Design the visible cover for the round base of a TV stand that is wiped clean and seen from above in living rooms. It goes over a black steel plate, 494 mm across and 8 mm thick, and is bonded with its flat inner face 1 mm above the plate's top. It should hide the plate's edge without reaching below the plate's underside. A 60 mm column, already bolted to the plate 140 mm behind its centre and about 1 m tall, has to pass through as the cover is lowered, with only a fine gap left round it. The cover carries no part of the TV's load. We make 3,000 a year.

Since the plate carries the load, the cover can be thin: 0.8 mm stainless 304, which needs no coating and takes a brushed finish.

The outside is 500 mm, leaving 2.2 mm between rim and plate. The rim goes 8 mm below the inner face and so ends 1 mm above the plate's underside. Its inside corner radius is 2 mm, two and a half thicknesses, so the sheet bends without cracking, and the curve begins just outside the plate's edge.

The column's hole is 60.6 mm, a gap of 0.3 mm all round. It lies about 80 mm from the rim, where pressing moves no metal, so it can be laser cut in the flat blank. The rim is then pressed down and trimmed, and the cover is brushed while turning, which gives a circular grain.

The part in OpenSCAD (millimetres):

```openscad
// Base skin. Its inner face is z = 0; the rim is turned down over the weight plate.

$fn = 360;

BASE_D = 500;
SKIN_T = 0.8;
SKIN_BEND_R = 2;
SKIN_RIM = 8; // ends just above the plate's underside
COLUMN_D = 60;
COLUMN_Y = 140;
SKIN_HOLE_D = COLUMN_D + 0.6; // the foot insert's flange passes through the skin and stands on the plate

BEND_STEPS = 8; // facets around the bend
eps = 0.01;

// Quarter arc about the bend's centre, from angle a0 to a1
function bend(r, a0, a1) = [
    for (i = [0 : BEND_STEPS])
        let (a = a0 + (a1 - a0) * i / BEND_STEPS)
        [BASE_D / 2 - SKIN_T - SKIN_BEND_R + r * cos(a), -SKIN_BEND_R + r * sin(a)]
];

module skin_profile() {
    polygon(concat(
        [[0, 0], [0, SKIN_T]],
        bend(SKIN_BEND_R + SKIN_T, 90, 0),
        [[BASE_D / 2, -SKIN_RIM], [BASE_D / 2 - SKIN_T, -SKIN_RIM]],
        bend(SKIN_BEND_R, 0, 90)
    ));
}

module skin() {
    difference() {
        rotate_extrude()
            skin_profile();
        translate([0, COLUMN_Y, -eps])
            cylinder(d = SKIN_HOLE_D, h = SKIN_T + 2 * eps);
    }
}

skin();
```
